We need the end piece that joins the arm's upper tube to a joint housing, one at each end. Take the joint face as z = 0, with the tube toward +z.

The tube is 6061 aluminium, 86 mm outside, bored to 79 mm for its last 11 mm, and ends at z = 10. The housing is 116 mm across. Its recess is 112 mm across and 2 mm deep, with ten M4 threads in its floor on a 102 mm circle: at 30, 60, 90, 120 and 150°, and at 210, 240, 270, 300 and 330°. A 4 mm dowel at 180° on that circle stands 3.5 mm out of the floor. The screws go in from the tube's side.

Worst load: 233 N m of bending. The two ends of the finished arm must be parallel and in step. Wires pass through the middle. Indoor air, IP54. 3,000 a year.

The joint has to be true after the piece is fixed to the tube, so that decides the order of work. I turn it from 6061 hollow bar with stock on its face, TIG weld it to the tube, then cut face, spigot and holes at both ends in one fixture.

A 78.9 mm sleeve reaches 10 mm into the tube and backs the root of the weld. The weld lies 10 mm from the joint face, on an 86 mm neck that continues the tube. The flange is 4 mm thick plus the 2 mm spigot, 111.9 mm across, which centres it. A 3 mm fillet at the neck still leaves the 7 mm screw heads a flat seat.

Bending loads the worst screw with about 1 kN, well under what an M4 clamps with. The 73 mm bore leaves the wires free. The dowel hole is blind, 4.02 mm wide, so the flange slips on by hand.

CAD program (FreeCAD, mm):

```python
"""Tube flange. TIG welded to the upper tube over its seat, which backs the root; the seam is dressed flush. Face, spigot and holes are cut after welding, both ends in one fixture."""

from math import cos, radians, sin

import FreeCAD as App
import Part
from FreeCAD import Vector

LEAD, BREAK = 0.5, 0.3  # lead-in chamfer, broken edge
PILOT = 0.05
BOND = 0.05
TIGHT = 0.01
CLEARANCE = {2.5: 2.7, 3: 3.4, 4: 4.5}
DOWEL = 4
DOWEL_PROUD = 3.5
DOWEL_ANGLE = 180
LARGE = dict(
    r=58,  # barrel and port
    screw=4,
    port_screw_r=51,
    port_side_screws=5,  # on each side of a port
    port_screw_pitch=30,  # degrees
)
SPIGOT, PORT_LIP = 2, 2
UPPER_R, TUBE_FLANGE, TUBE_HUB, TUBE_FILLET = 43, 4, 10, 3
UPPER_SEAT_R = 39.5
UPPER_SEAT = 10


def polar(r, angle):
    return r * cos(radians(angle)), r * sin(radians(angle))


def port_screws(s):
    middle = (s["port_side_screws"] - 1) / 2
    port_angles = [side + (k - middle) * s["port_screw_pitch"] for side in (90, 270) for k in range(s["port_side_screws"])]
    return [polar(s["port_screw_r"], angle) for angle in port_angles]


def corners(profile):
    """The points of a closed profile; a third number chamfers that corner."""
    points = []
    for before, (r, z, *edge), after in zip([profile[-1], *profile], profile, [*profile[1:], profile[0]]):
        corner = Vector(r, 0, z)
        if not edge:
            points.append(corner)
            continue
        for other in (before, after):
            step = Vector(other[0] - r, 0, other[1] - z).normalize() * edge[0]
            points.append(corner + step)
    return points


def flange_spigot(s, z):
    """The spigot and the bright edge of a flange whose face lies at z, from the inside out."""
    spigot_r = s["r"] - PORT_LIP - PILOT
    return [(spigot_r, z - SPIGOT, LEAD), (spigot_r, z), (s["r"], z, BREAK)]


DOWEL_AT = polar(LARGE["port_screw_r"], DOWEL_ANGLE)
DOWEL_SLIP = DOWEL + 2 * TIGHT


def tube_flange_profile():
    bore, seat, end = UPPER_SEAT_R - 3, UPPER_SEAT_R - BOND, TUBE_HUB + UPPER_SEAT
    return [(bore, -SPIGOT, 1), *flange_spigot(LARGE, 0), (LARGE["r"], TUBE_FLANGE, 1), (UPPER_R, TUBE_FLANGE), (UPPER_R, TUBE_HUB), (seat, TUBE_HUB), (seat, end, LEAD), (bore, end, 1)]


points = corners(tube_flange_profile())
section = Part.Face(Part.makePolygon(points + points[:1]))
part = section.revolve(Vector(0, 0, 0), Vector(0, 0, 1), 360)

hub_foot = [
    e for e in part.Edges
    if isinstance(e.Curve, Part.Circle)
    and abs(e.Curve.Radius - UPPER_R) < 1e-4
    and abs(e.Curve.Center.z - TUBE_FLANGE) < 1e-4
]
part = part.makeFillet(TUBE_FILLET, hub_foot)

holes = [
    Part.makeCylinder(CLEARANCE[LARGE["screw"]] / 2, TUBE_FLANGE + SPIGOT + 2, Vector(x, y, -SPIGOT - 1))
    for x, y in port_screws(LARGE)
]
holes.append(Part.makeCylinder(DOWEL_SLIP / 2, DOWEL_PROUD + LEAD, Vector(*DOWEL_AT, -SPIGOT)))

result = part.cut(holes)
Part.show(result)
```
